A 242 g indoor toy drives and steers by its two wheels, and all its grip comes from this part. The rim is 35 mm across and 5 mm wide. Round its middle runs a ridge 0.5 mm high and 1.6 mm wide, broken by six evenly spaced gaps of 3 mm.

The axle is 19 mm above the floor. The wheel turns in a slot 6.3 mm wide with a radius of 19.8 mm, and nothing may rub there. Each wheel carries 0.61 N; the motor can put 60 mN m into it when it stalls. Floors are wood, laminate and tile, and the toy skids round when it turns on the spot. It must go on by hand without glue. 200,000 a year.

Grip on smooth floors calls for rubber, and going on by hand calls for stretch. I mould it in thermoplastic elastomer, which runs on ordinary injection machines without curing and can be stripped off the core that forms its inner groove.

It is moulded with a 34.2 mm bore, so the 35 mm rim stretches it by 2.3% and it holds itself on. Moulded at 38 mm outside, it grows by about 0.7 mm when fitted. The radius is then 19.35 mm, still clear of the slot.

Friction alone shouldn't have to carry the torque. The groove takes the ridge and stops the tyre walking off sideways, and six keys, 3 mm long, fill the ridge's gaps. At stall they share 60 / 17.5 = 3.4 N.

The tread is 5 mm wide, like the rim, with 0.8 mm rounded edges so that it slides round in a turn without digging in.

The model, in CadQuery:

```python
"""Tyre."""

import cadquery as cq

WHEEL_D = 38
WHEEL_WIDTH = 5
RIM_D = 35
RIDGE = (0.5, 1.6)
SPOKES = 6
TYRE_EDGE, TYRE_STRETCH, TYRE_KEY = 0.8, 0.8, 3  # the keys lie in gaps of the ridge
LIGHT_PRESS = 0.03


def ridge(less):
    """The outline of the ridge round a wheel's rim, with a gap at each spoke."""
    radius = RIM_D / 2 + RIDGE[0] - less
    return (
        cq.Sketch()
        .circle(radius)
        .parray(radius, 0, 360, SPOKES)
        .rect(4 * RIDGE[0], TYRE_KEY, mode="s")
        .reset()
    )


# Drawn as moulded; stretched onto the rim it is 0.7 larger
tyre = (
    cq.Workplane("XY")
    .cylinder(WHEEL_WIDTH, WHEEL_D / 2)
    .edges("%CIRCLE")
    .fillet(TYRE_EDGE)
    .faces(">Z")
    .workplane(origin=(0, 0, 0))
    .hole(RIM_D - TYRE_STRETCH)
)
groove = (
    cq.Workplane("XY")
    .placeSketch(ridge(LIGHT_PRESS))
    .extrude(RIDGE[1] / 2, both=True)
)

result = tyre.cut(groove)
```
